The right-hand base member of a treadmill frame runs back from a post and holds one pivot of a lifting frame. Datum: the pivot axis, 38 mm above the floor. At 50 mm above the floor, the post's 40 mm wide welding plate lies 137 mm ahead of the axis, leaning 17 degrees with its top toward the pivot. A rubber foot 10 mm high goes under the member 458 mm behind the axis. A pivot boss with a 29.9 mm spigot and a 36 mm flange is welded to the inner side, and a 20 mm shaft must be pushed in and drawn out from outside. The pivot brings 440 N, and a pull on the hand rail brings 214 N m. It stands indoors, 20 a year.

I use rectangular S235 tube, 40 × 80 × 2 mm, which welds well and matches the plate's width. Set 10 mm off the floor, it has flat wall from 13 to 87 mm, so the boss's flange, from 20 to 56 mm, lands wholly on flat metal.

The hand rail's moment gives 214,000 / 9,743 = 22 MPa, and the pivot's load adds about 5. Stress is low, and the 2 mm wall keeps the mass down.

The front is sawn at 17 degrees to meet the plate. The rear end is square, 30 mm behind the foot's centre, which makes the rail 625 mm long at mid-height. Two holes lie on the pivot's axis, each through one wall only: 30 mm inside, to locate the boss, and 22 mm outside, for the shaft to pass. Both are drilled in a jig. The rail is powder-coated after welding.

The part in CadQuery (millimetres):

```python
"""Right rail. The origin is in the middle of the tube's section, 312 mm ahead of the pivot axis and 12 mm above it; x points outward, y to the rear, z up."""

import math
import cadquery as cq


def cos(angle):
    return math.cos(math.radians(angle))


def tan(angle):
    return math.tan(math.radians(angle))


FOOT_H = 10
POST_Y = 92
POST_LEAN = 17
POST_W = 40
POST_DEEP = 110
WALL = 2
PLATE_T = 10
RAIL_LOW, RAIL_H, RAIL_END, BOX_R = FOOT_H, 80, 800, 3
RAIL_Z = RAIL_LOW + RAIL_H / 2
RAIL_START = POST_Y + (POST_DEEP / 2 + PLATE_T) / cos(POST_LEAN) + RAIL_Z * tan(POST_LEAN)
PIVOT_Y = 312
PIVOT_Z = 38
RAIL_PIVOT = (0, PIVOT_Y, PIVOT_Z - RAIL_Z)
BOSS_SPIGOT = 30
ACCESS_D = 22


def bar(w, h, r):
    return (
        cq.Workplane("XZ", origin=(0, RAIL_END, 0))
        .rect(w, h)
        .extrude(RAIL_END - POST_Y)
        .edges("|Y")
        .fillet(r)
    )


side = 1

tube = bar(POST_W, RAIL_H, BOX_R).cut(bar(POST_W - 2 * WALL, RAIL_H - 2 * WALL, BOX_R - WALL))

# The front end leans with the post
lean = RAIL_H * tan(POST_LEAN)
front = (
    cq.Workplane("YZ")
    .polyline([
        (0, -RAIL_H),
        (RAIL_START - lean, -RAIL_H),
        (RAIL_START + lean, RAIL_H),
        (0, RAIL_H),
    ])
    .close()
    .extrude(POST_W, both=True)
)

result = (
    tube.cut(front)
    .copyWorkplane(cq.Workplane("YZ", origin=RAIL_PIVOT))
    .circle(BOSS_SPIGOT / 2)
    .cutBlind(-side * POST_W)
    .copyWorkplane(cq.Workplane("YZ", origin=RAIL_PIVOT))
    .circle(ACCESS_D / 2)
    .cutBlind(side * POST_W)
)
```
